On the right side of a patrol robot, the hood's rear leg ends in a cut edge beside the body shell. A dark strip must hide that edge and the gap ahead of it. Seen from the right, x forward and z up from the floor, mm:

- Hood's outer face, by cubic B-spline rows (z/rear x/front x/half width/front and rear superellipse exponents): 320/-404/272/256/2.9/4.3, 520/-403/255/246/2.9/4.5, 700/-385/234/229/2.9/4.6, 850/-361/197/206/2.9/4.8, 980/-322/154/181/2.9/4.7.
- The hood's cut edge runs (-201, 729), (-300, 530, R500), (-304, 350); the hood lies behind it and ends below at z 350.
- The shell's back lies at x -278 at z 350, -248 at z 545 and -189 at z 706, inside the hood's face.
- Above the line (-262, 785) to (-140, 673) a removable panel carries the next strip, 0.8 away.
- Sun, rain and washing; no load. 20 a year.

This is a cosmetic strip that must follow a double curve, so I form it from 2 mm ASA, coloured through, and rout its outline. It is bonded to the hood's face on a 0.15 mm glue line, with no screws to show.

The outline does two jobs. Behind the hood's cut edge it gives the bond its width: about 12 mm at the top, growing to 25 mm at the foot. Ahead of that edge it reaches past the shell's back by 13 to 20 mm, so nobody looks into the gap from the side. At the foot this free part is 46 mm wide.

The upper end is cut straight along the given line, so the strip on the removable panel continues it across the seam. The lower end hangs 3 mm below the hood and hides its edge there too.

The model, in CadQuery:

```python
"""Right rear trim."""

import math
import cadquery as cq

THIN = 2  # thickness of the trim
BOND = 0.15  # glue line
SEAM = 0.8  # gap between neighbouring covers
HOOD = ((320, -404, 272, 256, 2.9, 4.3), (520, -403, 255, 246, 2.9, 4.5), (700, -385, 234, 229, 2.9, 4.6), (850, -361, 197, 206, 2.9, 4.8),
        (980, -322, 154, 181, 2.9, 4.7), (1075, -273, 95, 150, 2.8, 4.2), (1122, -204, 24, 105, 2.5, 3.3), (1122, -152, -24, 64, 2.0, 2.0))
HOOD_LOW = 350


def ring_point(rows, s, angle):
    """The point of a tier at s along its rows (a cubic B-spline) and at an angle round it (a superellipse)."""
    guide = [[2 * a - b for a, b in zip(*rows[:2])], *rows, [2 * b - a for a, b in zip(*rows[-2:])]]
    k = min(max(int(s), 0), len(rows) - 2)
    t = s - k
    weights = ((1 - t) ** 3, 3 * t ** 3 - 6 * t * t + 4, -3 * t ** 3 + 3 * t * t + 3 * t + 1, t ** 3)
    z, rear, front, half, n_front, n_rear = (sum(w * v for w, v in zip(weights, column)) / 6 for column in zip(*guide[k:k + 4]))
    c, d = math.cos(angle), math.sin(angle)
    n = n_front if c > 0 else n_rear
    r = (abs(c) ** n + abs(d) ** n) ** (-1 / n)
    return cq.Vector((front + rear + (front - rear) * r * c) / 2, half * r * d, z)


def normal_at(rows, s, angle, nudge=1e-3):
    along = ring_point(rows, s, angle + nudge) - ring_point(rows, s, angle - nudge)
    return along.cross(ring_point(rows, s + nudge, angle) - ring_point(rows, s - nudge, angle)).normalized()


def skin(rows, out=0):
    """A tier as one smooth solid, grown by out along its normals (shrunk, if that is negative)."""
    rings, steps, count = [], 6 * (len(rows) - 1), 48
    for i in range(steps + 1):
        s, points = i / 6, []
        for k in range(count):
            angle = math.pi + 2 * math.pi * k / count
            normal = normal_at(rows, s, angle)
            if i == 0:
                normal = cq.Vector(normal.x, normal.y, 0) * (1 / (1 - normal.z ** 2))
            points.append(ring_point(rows, s, angle) + (cq.Vector(0, 0, 1) if i == steps else normal) * out)
        edge = cq.Edge.makeSpline(points, periodic=True, parameters=list(range(count + 1)))
        rings.append(cq.Wire.assembleEdges([edge]))
    return cq.Workplane(obj=cq.Solid.makeLoft(rings))


def outline(corners):
    """A closed outline through corners (u, v, radius), seen from the right side; the first corner is sharp."""
    points = [cq.Vector(u, v) for u, v, _ in corners]
    wire = cq.Workplane("XZ").moveTo(points[0].x, points[0].y)
    for k in range(1, len(corners)):
        radius = corners[k][2]
        a, b = (points[k] - points[k - 1]).normalized(), (points[(k + 1) % len(points)] - points[k]).normalized()
        reach = radius * math.tan(a.getAngle(b) / 2)
        start, end = points[k] - a * reach, points[k] + b * reach
        wire = wire.lineTo(start.x, start.y)
        if radius:
            wire = wire.tangentArcPoint((end.x, end.y), relative=False)
    return wire.close()


FAR = 600  # reaches through any cover

TRIM_SEAM, TRIM_LOW, TRIM_HIGH = 109, 797, 825
TRIM = [(TRIM_SEAM - SEAM, TRIM_LOW, 0), (TRIM_SEAM - SEAM, TRIM_HIGH, 0), (-172, TRIM_HIGH, 225), (-326, 510, 500), (-330, HOOD_LOW - 3, 10),
        (-259, HOOD_LOW - 3, 6), (-238, 545, 800), (-146, 784, 128)]
DOOR_TRIM = [(-262, 785), (-140, 673), (FAR, 673), (FAR, 900), (-262, 900)]  # ahead of this seam the trim comes off with the side panel


def make_right_rear_trim():
    door = cq.Workplane("XZ").polyline(DOOR_TRIM).close().extrude(FAR)
    return (
        outline(TRIM)
        .extrude(FAR)
        .cut(door)
        .intersect(skin(HOOD, BOND + THIN))
        .cut(skin(HOOD, BOND))
    )


result = make_right_rear_trim()
```
